- Carries paint valves, regulator and air connections, about 6 kg together, along the top of a robot's forearm.
- It spans 920 mm between two end pieces. An M10 screw comes through each, on the rail's axis, and reaches 14 to 17 mm in.
- As it is bolted at both ends, it may also take up to 6 kN of pull from the forearm's bending.
- Three blocks, 48 mm thick, hang on one side. Their M6 screws lie on the rail's centreline at 250, 300, 319, 383, 415 and 605 mm from the wrist end, and reach about 15 mm past the blocks.
- An earth wire with an M4 ring ends on the opposite side, 275 mm from the wrist end.
- A stop screw, M5 × 10, sits on the blocks' side, on the centreline, 34 mm from the wrist end.
- Solvent mist and frequent cleaning.
- Yearly need: 400.

A constant section with a few threads suits an extrusion: 6063-T6, sawn, milled to 920 mm, tapped and left bare.

The section is 40 × 40 mm. With all 6 kg at mid-span the bending moment is about 14 N m, or 1.5 MPa, and the rail sags less than 0.1 mm. The 6 kN pull adds about 4 MPa.

An 8.5 mm hole runs through the core. It is the tapping size for M10, so the end threads, 22 mm deep, need no drilling.

Each side has a groove 10 mm wide and 4 mm deep. The blocks bear on the flat lands beside it, and their screws are tapped into its floor. They engage for about 11 mm and end just short of the core hole. The earth thread lies in a land, 11 mm below the centreline, where the ring can lie flat. The stop screw's M5 thread sits in the blocks' groove, 34 mm from the wrist end.

The model, in CadQuery:

```python
"""Rail. It lies along x, from the wrist end at x = -1195 to x = -275, with its axis at y = -10, z = 62. z is up, and the blocks hang on the -y side."""

import cadquery as cq

FOREARM = 1400


def side(y):
    """Looks toward -y; its coordinates are x and z."""
    return cq.Workplane("XZ", origin=(0, y, 0))


def end(x):
    """Looks toward +x; its coordinates are y and z, from the rail's axis."""
    return cq.Workplane("YZ", origin=(x, *RAIL_AT))


def grid(us, vs):
    return [(u, v) for u in us for v in vs]


NOSE_X = -259
NOSE_T = 16
NOSE_FRONT = NOSE_X - NOSE_T
WRIST_REAR = -195
WRIST_FLANGE_T = 10
WRIST_FLANGE_X = -FOREARM - WRIST_REAR
RAIL_FROM = WRIST_FLANGE_X + WRIST_FLANGE_T
RAIL_AT, RAIL = (-10, 62), 40
RAIL_SIDE = RAIL_AT[0] - RAIL / 2
MANIFOLD_SCREWS = grid((-780, -590), (RAIL_AT[1],))
AIR_SCREWS = grid((-876, -812), (RAIL_AT[1],))
REGULATOR_SCREWS = grid((-945, -895), (RAIL_AT[1],))

# threads for the stop screw and the earth wire
RAIL_STOP = (RAIL_FROM + 34, RAIL_AT[1])
BOND_SPOT = (-920, RAIL_SIDE + RAIL, RAIL_AT[1] - 11)

thickness = NOSE_FRONT - RAIL_FROM

# Rail section: rounded square with a slot in each side and a bore
piece = end(RAIL_FROM).rect(RAIL, RAIL).extrude(thickness).edges("|X").fillet(3)
slots = end(RAIL_FROM).polarArray(RAIL / 2, 0, 360, 4).rect(8, 10).extrude(thickness)
bore = end(RAIL_FROM).circle(4.25).extrude(thickness)
piece = piece.cut(slots).cut(bore)

# M5 and M6 threads in the slot floor, open into the bore
stop_thread = side(RAIL_SIDE + 4).pushPoints([RAIL_STOP]).circle(5 / 2).extrude(-13)
block_threads = (
    side(RAIL_SIDE + 4)
    .pushPoints(MANIFOLD_SCREWS + AIR_SCREWS + REGULATOR_SCREWS)
    .circle(6 / 2)
    .extrude(-14)
)
piece = piece.cut(stop_thread).cut(block_threads)

# M4 thread for the earth wire, with its core hole and drill point
core = 3.3 / 2
drilled_to = 12 + 3 * 0.7
bond_thread = (
    cq.Workplane("XY", origin=BOND_SPOT)
    .polyline([
        (0, 0),
        (4 / 2, 0),
        (4 / 2, -12),
        (core, -12),
        (core, -drilled_to),
        (0, -drilled_to - 0.36 * core),
    ])
    .close()
    .revolve(360, (0, 0), (0, 1))
)
piece = piece.cut(bond_thread)

# M10 threads in both ends of the bore
piece = piece.cut(end(RAIL_FROM).circle(10 / 2).extrude(22))
piece = piece.cut(end(NOSE_FRONT).circle(10 / 2).extrude(-22))

result = piece
```
